The belt space of an outdoor rebar bender needs a floor that keeps hands out from below, lets in cooling air for a 3 kW motor and lets rainwater out; 600 a year. It is stitch-welded on the ledges of a frame of rolled angle, with 770 × 650 mm between the upright flanges and 690 × 570 mm open between the ledges; from the middle, a post of 45 × 5 mm rolled angle has one flange 85 to 90 mm to the right, which reaches in 45 mm from the back upright, and the other flat against that upright, 45 to 90 mm to the right; six steel tool pins, 40 mm thick and up to 1 kg each, stand on the floor between the legs of their rack, 135 and 375 mm to the right, from 152 mm in front of the middle to 95 mm behind it. The rack is welded to the floor and weighs some 10 kg with the sleeves, backstop and belt guard on it. Above the floor a 320 mm belt pulley runs 49 mm over the ledges and must drop 44 mm to come off its shaft.

Only 49 − 44 = 5 mm is left for the floor when the pulley comes down, too little for useful ribs or beads. It is a flat sheet of S235, 1.5 mm thick, laser cut, and painted with the frame, and it leaves 3.5 mm to spare.

At 758 × 638 mm it stops 6 mm short of the upright flanges, all but clear of the rounded inner corner of the rolled angle, and still rests on 34 mm of ledge all round. A notch 10 mm wide and 45 mm deep goes round the post's inward flange, and the back edge clears the other flange by 1 mm. Left sharp, the notch's left corner would run 0.5 mm into the post's rounded inner corner, of 7 mm radius; a 2 mm chamfer clears it by 0.5 mm.

Air and water pass through 48 slots of 60 × 6 mm, about 48 × 3.5 = 170 cm² in all. They are too narrow for a finger. The slots form four groups, 190 to 250 mm in front of and behind the middle, so the pins stand on unbroken sheet.

CAD program (CadQuery, mm):

```python
"""Floor panel. Guards the belts from below; its slots let the motor's air in and water out"""

import cadquery as cq

MOTOR_POST = 45
ANGLE_T = 5
FLOOR_L, FLOOR_W, FLOOR_T, FLOOR_CORNER = 758, 638, 1.5, 6
VENT_X, VENT_Y, VENT_L, VENT_W, VENT_PITCH, VENTS = 178, 220, 60, 6, 20, 12
POST_X = 90
NOTCH_CHAMFER = 2  # clears the rounded inner corner of the post's rolled angle

vent_points = [
    (x + (i - (VENTS - 1) / 2) * VENT_PITCH, y)
    for x in (-VENT_X, VENT_X)
    for y in (-VENT_Y, VENT_Y)
    for i in range(VENTS)
]

result = (
    cq.Workplane("XY")
    .box(FLOOR_L, FLOOR_W, FLOOR_T, centered=(True, True, False))
    .edges("|Z")
    .fillet(FLOOR_CORNER)
    .faces(">Z")
    .workplane(origin=(0, 0, FLOOR_T))
    .pushPoints([(POST_X - ANGLE_T / 2, FLOOR_W / 2)])  # notch for the motor post
    .slot2D(2 * MOTOR_POST, 2 * ANGLE_T, 90)
    .cutThruAll()
    .edges(cq.NearestToPointSelector((POST_X - 1.5 * ANGLE_T, FLOOR_W / 2, FLOOR_T / 2)))  # the notch's left corner
    .chamfer(NOTCH_CHAMFER)
    .faces(">Z")
    .workplane(origin=(0, 0, FLOOR_T))
    .pushPoints(vent_points)
    .slot2D(VENT_L, VENT_W, 90)
    .cutThruAll()
)
```
